- Needed: the moving part of a powered hand brace, which closes and opens four fingers together about the knuckles. 30 a year, each to one hand.
- Datum: middle of the knuckle axis, hand open; z toward the fingertips, x toward the back of the hand, y toward the little finger.
- Hand: 76 mm across the knuckles; first finger bones lean 20° from z toward x. They are lifted by a 20 mm wide strap and pressed through a 3 mm pad.
- Hinge: two posts with 6 mm seats and 9 × 1 mm heads toward the skin. Fixed arms stand at y ± 46.9, with 1.6 mm washers.
- Actuator rod end: pivot at x 40, y −8, z −11.7; eye 6 mm wide on a 4 mm bush 14 mm long, with a 0.8 mm washer each side. 42 N, push or pull.
- Fixed stop blocks: from 16 mm below the axis downward, inner faces at y ± 42, met 1° past open.
- Grip: 22 N, 78 mm from the axis.
- Against skin, with sweat.

The rod's 42 N has to reach four fingers in both directions, so the frame is a hood over them, with a fork for the rod on its back. It is fitted to one hand, and sintered PA12 makes that without a tool. Tumbling smooths it, and lugs and fork are reamed in a jig.

The hood is 78 mm wide and 22.5 mm deep at its bend, where its sides end 10.5 mm short of the fingers' palm side. Its walls are 2.5 mm, thinning to 2 mm. It is open toward the palm and at the fingertips. A curved saddle 16 mm wide under the roof spreads the push on the first finger bones. Six stitch holes take the lifting strap.

The fork gap is 8.2 mm: eye, washers and 0.6 mm of play. At 13.5 mm overall it is narrower than the bush, so its screw can't pinch it.

The lugs leave 80 mm clear for the hand, and the post heads sink into them. A 3 mm thick heel on each lug meets its block 16 to 22 mm below the axis. At 19 mm the rod's 1.7 N m becomes about 90 N, shared by two.

The model, in build123d:

```python
"""Finger frame, about the middle of the knuckle axis.

Only REAR_X, REAR_Z, KNUCKLE_X, KNUCKLE_Z and HAND_Y are measured from the brace's own origin, at the foot of its cuff in the actuator's plane.
"""

import functools
import math
from build123d import *

REAR_X, REAR_Z = 46, 45  # rear pivot of the actuator
KNUCKLE_X, KNUCKLE_Z = 18, 154
CLOSED_LENGTH, ACTUATOR_LEAN = 98, 7  # eye to eye with the rod in; degrees
LEVER_X = REAR_X + CLOSED_LENGTH * math.sin(math.radians(ACTUATOR_LEAN)) - KNUCKLE_X  # rod end, from the knuckle axis
LEVER_Z = REAR_Z + CLOSED_LENGTH * math.cos(math.radians(ACTUATOR_LEAN)) - KNUCKLE_Z
HAND_Y, KNUCKLE_ROOM = 8, 80  # middle of forearm, hand and finger frame; clear width on the knuckle axis
WRIST_EXTENSION = 20  # the back of the hand leans so far from the forearm, and the open fingers lie in line with it
LUG_T = 5
ARM_R = 6.5
PIVOT_PLAY = 0.3
POST_Y = KNUCKLE_ROOM / 2
FRAME_HALF = POST_Y + LUG_T
HEEL, HEEL_T = [(-6, -2), (-1, -22), (3, -22), (6, -2)], 3  # x, z; on each lug, for the stop against bending back
SOFT_EDGE = 0.6
THUMB_EDGE_R = 1.5
HOOD_X, HOOD_Z = 8, 40  # palm side at the bend over the middle finger joints
HOOD_DEPTH, HOOD_HALF, HOOD_SLOPE, HOOD_WALL = 33, 39, 28, 2.5
HOOD_L, HOOD_LEAN, TIP_LEAN = 55, 8, -12
CROWN_R, CORNER_SHARE, EDGE_R = 40, 0.3, 2  # shoulders and palm corners are rounded by that share of the depth
SQUASH = math.cos(math.radians(HOOD_LEAN - TIP_LEAN))  # the hood's depth square to its length, against that at the bend
TIP_ROWS = [  # from the bend: z, middle y, depth, half width, slope of the roof
    (0, 0, HOOD_DEPTH, HOOD_HALF, HOOD_SLOPE),
    (13, -1, 29, 36.5, 26),
    (26, -2.5, 23, 32, 23),
    (38, -4, 18, 27, 20),
]
HOOD_SKIRT = 3  # its sides run on so far beyond the palm, and are trimmed to their edge
HOOD_WALLS = (HOOD_WALL, 2, 2, 2)  # at each row
FRAME_EDGE = [(11, 9), (6, 16), (13, 27)]  # palm-side edge of the hood, from its lower edge up to the bend: x, z
BAND_EDGE = [(13, 4), (19, 4), (33, 8), (50, 8)]  # lower edge of the hood: x, z
SIDE_ARM_LEAN, SIDE_ARM_FROM, SIDE_ARM_TO, SIDE_ARM_W, SIDE_ARM_T = 45, 6.5, 17, 14, 3.5  # it cranks in from the lug to the hood's side
SPINE_Y = -HAND_Y
WINDOW_FROM, WINDOW_H, WINDOW_Y, SPINE_W = -7, 13, 22, 4
SPINE_PLATE_W, SPINE_PLATE_H, SPINE_PLATE_T, SPINE_PLATE_TOP, SPINE_PLATE_PROUD = 13, 7, 3.5, 10, 0.5
FORK_R, FORK_W, FORK_SLOT_TOP, RIB_W = 5, 13.5, 6.5, 2.5
FORK_HEAD = [(FORK_R, FORK_SLOT_TOP), (FORK_R, 8), (1, 16), (-6, 16), (-7, 8), (-FORK_R, FORK_SLOT_TOP)]  # x from the rod end, z
RIB = [(-5, 8), (2, 8), (2, 16), (-1.5, 29), (-4, 29)]
FINGER_ROOM = 20  # between the finger strap and the pad
SADDLE_R, SADDLE_W, SADDLE_T = 120, 16, 2  # bridge under the roof that bears on the first finger bones
PIN_HOLE_D, LEAD_IN = 4.1, 0.3
WASHER_T = 0.8
POST_BORE_D = 6
POST_HEAD_D = 9
POST_HEAD_T = 1
ROD_EYE_W = 6
FORK_GAP = ROD_EYE_W + 2 * (WASHER_T + PIVOT_PLAY)
STITCH_D = 1.5
STITCHES = [(x, y) for x in (-3, 3) for y in (-6, 0, 6)]
FINGER_PAD_T = 3
SLING_T = 1.5
SLING_AT = -15
SLING_DROP = 17
SLING_R = 13
SLING_LAP = 18
SLING_STITCH_AT, SLING_STITCH_L = -1, 14  # the root's holes run through roof and saddle, for a straight needle; the lowest row passes the saddle's edge
SLING_SKEW = WRIST_EXTENSION - HOOD_LEAN
SHOULDER_R = round(CORNER_SHARE * HOOD_DEPTH * SQUASH, 1)  # the hood's shoulder, square to its length
SHOULDER_BEND = round(90 - math.degrees(math.atan(SQUASH * math.tan(math.radians(HOOD_SLOPE)))), 1)
SLING_ROOT = [SLING_LAP, (-SHOULDER_BEND, SHOULDER_R, SLING_SKEW), SLING_DROP - SLING_R, (-90, SLING_R, 0)]
PAST = 150  # how far a cut runs on beyond the piece
UP = (Align.CENTER, Align.CENTER, Align.MIN)
DOWN = (Align.CENTER, Align.CENTER, Align.MAX)


def side_plane(y):
    """Sketch plane at y, with x and z as its axes."""
    return Plane.XZ.offset(-y)


def tangent(angle, radius, z):
    """Place on a cylinder about Z: X runs anticlockwise, Y up, Z outward."""
    return Rot(0, 0, angle) * Plane.YZ.offset(radius).location * Pos(0, z)


def roof_peak(depth, slope):
    """Where the two slopes of the hood's roof would meet, above its rounded crown."""
    return depth + CROWN_R * (1 / math.cos(math.radians(slope)) - 1)


def across(side, y):
    """Place on a pivot's axis, y out on that side, with Z pointing outward."""
    return Rot(-90 * side, 0, 0) * Pos(0, 0, y)


HOOD = Pos(HOOD_X, 0, HOOD_Z) * Rot(0, HOOD_LEAN, 0)  # from the knuckle axis
TIP = Pos(HOOD_X, 0, HOOD_Z) * Rot(0, TIP_LEAN, 0)
SHOULDER_X = SQUASH * (roof_peak(HOOD_DEPTH, HOOD_SLOPE) - HOOD_HALF * math.tan(math.radians(HOOD_SLOPE))) - SHOULDER_R * math.tan(math.radians(SHOULDER_BEND / 2))
SLING = HOOD * Pos(SHOULDER_X, 0, SLING_AT) * Rot(0, SLING_SKEW, 0) * Pos(-SLING_DROP, 0)  # middle of the strap under the fingers
SADDLE = SLING * Pos(FINGER_ROOM + FINGER_PAD_T - SADDLE_R, 0)  # axis of its curve


def bore(d, length):
    """A hole along Z from 0, with a lead-in at both mouths."""
    r = d / 2
    with BuildPart() as hole:
        with BuildSketch(Plane.XZ):
            Polygon((0, 0), (r + LEAD_IN, 0), (r, LEAD_IN), (r, length - LEAD_IN), (r + LEAD_IN, length), (0, length), align=None)
        revolve(axis=Axis.Z)
    return hole.part


def arch(z, y, depth, half, slope, inset=0, past=0):
    """Section round the fingers: flat toward the palm, a roof with a rounded crown over them. With past, its sides run on so far beyond the palm."""
    peak, side = roof_peak(depth, slope) - inset / math.cos(math.radians(slope)), half - inset
    palm, eaves = -past if past else inset, peak - side * math.tan(math.radians(slope))
    with BuildSketch() as section:
        Polygon((palm, -side), (eaves, -side), (peak, 0), (eaves, side), (palm, side), align=None)
        fillet(section.vertices().filter_by_position(Axis.X, eaves - 1 if past else palm - 1, eaves + 1), CORNER_SHARE * depth - inset)
        fillet(section.vertices().sort_by(Axis.X)[-1], CROWN_R - inset)
    return Pos(0, y, z) * section.face()


def saddle(room):
    """A bridge across the hood, in line with the back of the hand, with a web under the spine and a ledge below the windows."""
    with BuildPart() as bridge:
        with BuildSketch(SADDLE):
            Circle(SADDLE_R + SADDLE_T)
            with Locations((SADDLE_R, SPINE_Y)):
                Rectangle(HOOD_DEPTH, RIB_W, align=(Align.MIN, Align.CENTER))
        extrude(amount=SADDLE_W / 2, both=True)
        with Locations(SADDLE * Pos(SADDLE_R, 0, SADDLE_W / 2)):
            Box(2 * HOOD_DEPTH, 2 * FRAME_HALF, SADDLE_T, align=DOWN)
        with Locations(SADDLE):
            Cylinder(SADDLE_R, 2 * SADDLE_W, mode=Mode.SUBTRACT)
        add(room, mode=Mode.INTERSECT)
    return bridge.part


def fork():
    """Fork for the rod end, with the head and the rib that carry it into the hood's spine."""
    pin_bore = bore(PIN_HOLE_D, FORK_W)
    with BuildPart() as cheeks:
        with BuildSketch(Plane.XZ):
            with BuildLine():
                eye = CenterArc((0, LEVER_Z), FORK_R, 180, 180)
                Polyline(eye @ 1, (FORK_R, FORK_SLOT_TOP), (-FORK_R, FORK_SLOT_TOP), eye @ 0)
            make_face()
        extrude(amount=FORK_W / 2, both=True)
        Box(4 * FORK_R, FORK_GAP, HOOD_L, mode=Mode.SUBTRACT)
        chamfer(cheeks.edges().filter_by(GeomType.CIRCLE), LEAD_IN)
        for outline, width in ((FORK_HEAD, FORK_W), (RIB, RIB_W)):
            with BuildSketch(Plane.XZ):
                Polygon(*outline, align=None)
            extrude(amount=width / 2, both=True)
        with Locations(Pos(0, 0, LEVER_Z) * across(1, -FORK_W / 2)):
            add(pin_bore, mode=Mode.SUBTRACT)
    return cheeks.part


@functools.cache
def make_finger_frame():
    down = Vector(0, 0, -1).rotate(Axis.Y, HOOD_LEAN)
    walls = [TIP * (arch(*row, past=HOOD_SKIRT) - arch(*row, inset=wall, past=2 * HOOD_SKIRT)).face() for row, wall in zip(TIP_ROWS, HOOD_WALLS)]
    edge = [(TIP * Pos(CORNER_SHARE * depth + SOFT_EDGE, 0, z)).position for z, _, depth, *_ in TIP_ROWS]
    with BuildPart() as half_wall:
        extrude(TIP * arch(*TIP_ROWS[0], inset=HOOD_WALL / 2, past=HOOD_SKIRT), amount=HOOD_L, dir=down)
    bridge = saddle(half_wall.part)
    post_bore, rod_fork = bore(POST_BORE_D, LUG_T - POST_HEAD_T), fork()
    crown, side_arm = HOOD_DEPTH * SQUASH, Rot(0, SIDE_ARM_LEAN, 0)
    with BuildPart() as frame:
        # Hood over the four fingers, open toward the palm and at the fingertips
        loft(walls)
        extrude(walls[0], amount=HOOD_L, dir=down)
        with BuildSketch(Plane.XZ):
            Polygon(*FRAME_EDGE[::-1], *BAND_EDGE, (BAND_EDGE[-1][0], PAST), (edge[-1].X, PAST), *[(at.X, at.Z) for at in edge[::-1]], align=None)
        extrude(amount=FRAME_HALF, both=True, mode=Mode.INTERSECT)
        # Two windows over the finger joints, and the plate on the spine between them
        with BuildSketch(HOOD * Pos(0, SPINE_Y) * tangent(0, crown / 2, 0)):
            with Locations(*[(side * (WINDOW_Y + SPINE_W / 2) / 2, WINDOW_FROM + WINDOW_H / 2) for side in (-1, 1)]):
                RectangleRounded(WINDOW_Y - SPINE_W / 2, WINDOW_H, EDGE_R)
        extrude(amount=crown, mode=Mode.SUBTRACT)
        with Locations(HOOD * Pos(crown + SPINE_PLATE_PROUD, SPINE_Y, SPINE_PLATE_TOP)):
            Box(SPINE_PLATE_T, SPINE_PLATE_W, SPINE_PLATE_H, align=(Align.MAX, Align.CENTER, Align.MAX))
        add(bridge)
        with Locations(*[SLING_ROOT_AT * Pos(SLING_LAP / 2 + x, SLING_STITCH_AT + y, SLING_T) for x, y in STITCHES]):
            Cylinder(STITCH_D / 2, SLING_STITCH_L, align=DOWN, mode=Mode.SUBTRACT)
        for side in (-1, 1):
            # Lug, its edge rounded toward the skin, and the heel that meets the splint's stop
            with BuildSketch(side_arm * side_plane(side * (POST_Y + LUG_T / 2)).location, mode=Mode.PRIVATE) as outline:
                Circle(ARM_R)
                Rectangle(2 * ARM_R, SIDE_ARM_FROM, align=(Align.CENTER, Align.MIN))
            lug = extrude(outline.sketch, amount=LUG_T / 2, both=True, mode=Mode.PRIVATE)
            add(lug.fillet(THUMB_EDGE_R, lug.edges().filter_by(GeomType.CIRCLE).sort_by(Axis((0, 0, 0), (0, side, 0)))[:1]))
            with BuildSketch(side_plane(side * FRAME_HALF)):
                Polygon(*HEEL, align=None)
            extrude(amount=HEEL_T, dir=(0, -side, 0))
            # Side arm
            with BuildSketch(side_arm * Pos(0, side * (POST_Y + LUG_T / 2), SIDE_ARM_FROM)):
                Rectangle(2 * ARM_R, LUG_T)
            with BuildSketch(side_arm * Pos(0, side * (HOOD_HALF - SIDE_ARM_T / 2), SIDE_ARM_TO)):
                Rectangle(SIDE_ARM_W, SIDE_ARM_T)
            loft()
            with Locations(across(side, POST_Y)):
                Cylinder(POST_HEAD_D / 2 + PIVOT_PLAY, POST_HEAD_T, align=UP, mode=Mode.SUBTRACT)
            with Locations(across(side, POST_Y + POST_HEAD_T)):
                add(post_bore, mode=Mode.SUBTRACT)
        with Locations((LEVER_X, SPINE_Y, 0)):
            add(rod_fork)
    return frame.part


def bend_length(thick, angle, radius, skew):
    """What a bend takes of a band's centre line."""
    return math.radians(abs(angle)) * (radius + thick / 2) / math.cos(math.radians(skew))


def step_end(thick, step, share=1):
    """Where one step of a band's run leads, from its own start. X runs along the band, Z through it."""
    if not isinstance(step, tuple):
        return Pos(step * share, 0, 0)
    angle, radius, skew = step
    axis = Rot(0, 0, -skew) * Pos(0, 0, radius + thick if angle > 0 else -radius)
    drift = bend_length(thick, *step) * math.sin(math.radians(skew))
    return axis * Pos(0, drift * share, 0) * Rot(0, -angle * share, 0) * axis.inverse()


def band_end(thick, run):
    return functools.reduce(lambda at, step: at * step_end(thick, step), run, Location())


SLING_ROOT_AT = SLING * Pos(0, HOOD_HALF - SLING_R) * tangent(180, 0, 0) * band_end(SLING_T, SLING_ROOT).inverse()  # from the knuckle axis

result = make_finger_frame()
```
